At each end of a gas trap, this part joins 1/4 inch (6.35 mm) tube to the vessel's neck, passing 2.5 l/min of dry carrier gas at 17.2 bar; 6,000 are needed a year. Taking the neck's face as zero, the neck inwards is an SAE J1926 size 4 port, 7/16-20 UNF tapped 14 mm deep, with a 12.45 mm gland mouth and an O-ring of 8.92 × 1.83 mm, tightened with 20 N m (9 kN), and a loose cover ring of 15.1 mm bore and 1.59 mm thickness lies on that face. A filter disc of 6.35 × 3.2 mm must be held at the inner end; outwards, within 35 mm, comes a standard two-ferrule port, whose 7/16-20 nut reaches 5.8 mm down from the port's mouth when finger tight and then advances 1.6 mm, and whose mouth also seats a shipping plug with a cone of 35 degrees a side at 8.6 mm diameter.

Both ends are threaded and coaxial and the middle needs spanner flats, so it is turned from 17.46 mm hexagon bar in free-cutting brass. The port, with its seat and socket, is cut in one chucking.

A 15 mm shoulder, 1.5 mm high, stops on the neck inside the cover ring. Below it, a 9.25 mm undercut makes room for the O-ring. With a 4.8 mm passage that section is 49 mm², so 9 kN gives 183 MPa before twist: the bar must be half hard.

The stud is 11 mm long, 3 mm short of the tapped depth. Its end has a 6.30 mm pocket, 3.2 mm deep, that grips the disc against a shoulder.

The port stands 10 mm above the hexagon. The nut finishes 7.4 mm down, so 2.6 mm stay free. Inside are a 20 degree seat and a 6.5 mm socket, 7.9 mm deep. The mouth's edge is broken at 35 degrees, which keeps the plug off the ferrule's seat.

The part in OpenSCAD (millimetres):

```openscad
// Fitting: z = 0 on the collar's underside, 1.5 mm outwards of the neck's face; z rises outwards, to the port's mouth.

$fn = 96;

EDGE = 0.2;  // edge break
THREAD = 11.11;
THREAD_LEAD_IN = 0.9;
STUD_L = 11;
UNDERCUT_D = 9.25;
UNDERCUT_L = 2.2;
STEP_D = 15;  // the fitting's shoulder, tightened metal to metal on the neck's face with 20 N m
STEP_L = 1.5;
COLLAR_L = 3;
HEX_AF = 17.46;  // 11/16 inch hexagon
HEX_L = 6.5;
HEX_BEVEL = 30;
PASSAGE_D = 4.8;
PORT_L = 10;
RELIEF_D = 9.4;
RELIEF_L = 2;
SOCKET_D = 6.5;  // takes 6.35 tube up to its ASTM A269 limit of 6.48
SOCKET_L = 7.9;
SEAT_D = 8.4;
SEAT_ANGLE = 20;
LAND_D = 8.6;  // the seat's broken edge, on which the plug seals; too steep to wedge
LAND_ANGLE = 35;
SEAT_SLOPE = tan(SEAT_ANGLE);
LAND_SLOPE = tan(LAND_ANGLE);
SEAT_L = (SEAT_D - SOCKET_D) / 2 / SEAT_SLOPE;
LAND_L = (LAND_D - SEAT_D) / 2 / (LAND_SLOPE - SEAT_SLOPE);
SHANK_L = STEP_L + STUD_L;
UNDERCUT_Z = -STEP_L - UNDERCUT_L;
HEX_TOP = COLLAR_L + HEX_L;
PORT_Z = HEX_TOP + PORT_L;
FRIT_T = 3.2;
POCKET_D = 6.3;
eps = 0.01;

// Outlines of [diameter, z]
STUD = [[THREAD - 2 * THREAD_LEAD_IN, -SHANK_L], [THREAD, THREAD_LEAD_IN - SHANK_L]];
UNDERCUT = [[THREAD, UNDERCUT_Z - (THREAD - UNDERCUT_D) / 2], [UNDERCUT_D, UNDERCUT_Z], [UNDERCUT_D, -STEP_L]];
STEP = [[STEP_D, -STEP_L], [STEP_D, 0], [HEX_AF - EDGE, 0]];
NOSE = [[THREAD - 2 * THREAD_LEAD_IN, PORT_Z], [THREAD, PORT_Z - THREAD_LEAD_IN]];
RELIEF = [[THREAD, HEX_TOP + RELIEF_L], [RELIEF_D, HEX_TOP + RELIEF_L], [RELIEF_D, HEX_TOP]];
SOCKET = [[LAND_D, PORT_Z], [LAND_D - 2 * LAND_L * LAND_SLOPE, PORT_Z - LAND_L], [SOCKET_D, PORT_Z - SEAT_L],
          [SOCKET_D, PORT_Z - SOCKET_L], [PASSAGE_D, PORT_Z - SOCKET_L]];
POCKET = [[POCKET_D + 2 * EDGE, -SHANK_L], [POCKET_D, EDGE - SHANK_L], [POCKET_D, FRIT_T - SHANK_L],
          [PASSAGE_D, FRIT_T - SHANK_L]];

function reversed(points) = [for (i = [len(points) - 1 : -1 : 0]) points[i]];

// The bevel of a hexagon's corners, from its end face at z to just past the corners.
function hex_bevel(af, z, way) =
    let (inner = af - EDGE, outer = af / cos(30) + EDGE)
    [[inner, z], [outer, z + way * (outer - inner) / 2 * tan(HEX_BEVEL)]];

// Revolves a closed outline of [diameter, z] about the axis.
module turned(outline) {
    rotate_extrude()
        polygon([for (p = outline) [p[0] / 2, p[1]]]);
}

module fitting() {
    intersection() {
        translate([0, 0, -SHANK_L - eps])
            cylinder(d = HEX_AF / cos(30), h = SHANK_L + PORT_Z + 2 * eps, $fn = 6);
        // up the outside, then down the bore
        turned(concat(
            STUD, UNDERCUT, STEP, hex_bevel(HEX_AF, COLLAR_L, 1),
            reversed(concat(NOSE, RELIEF, hex_bevel(HEX_AF, HEX_TOP, -1))),
            SOCKET, reversed(POCKET)
        ));
    }
}

fitting();
```
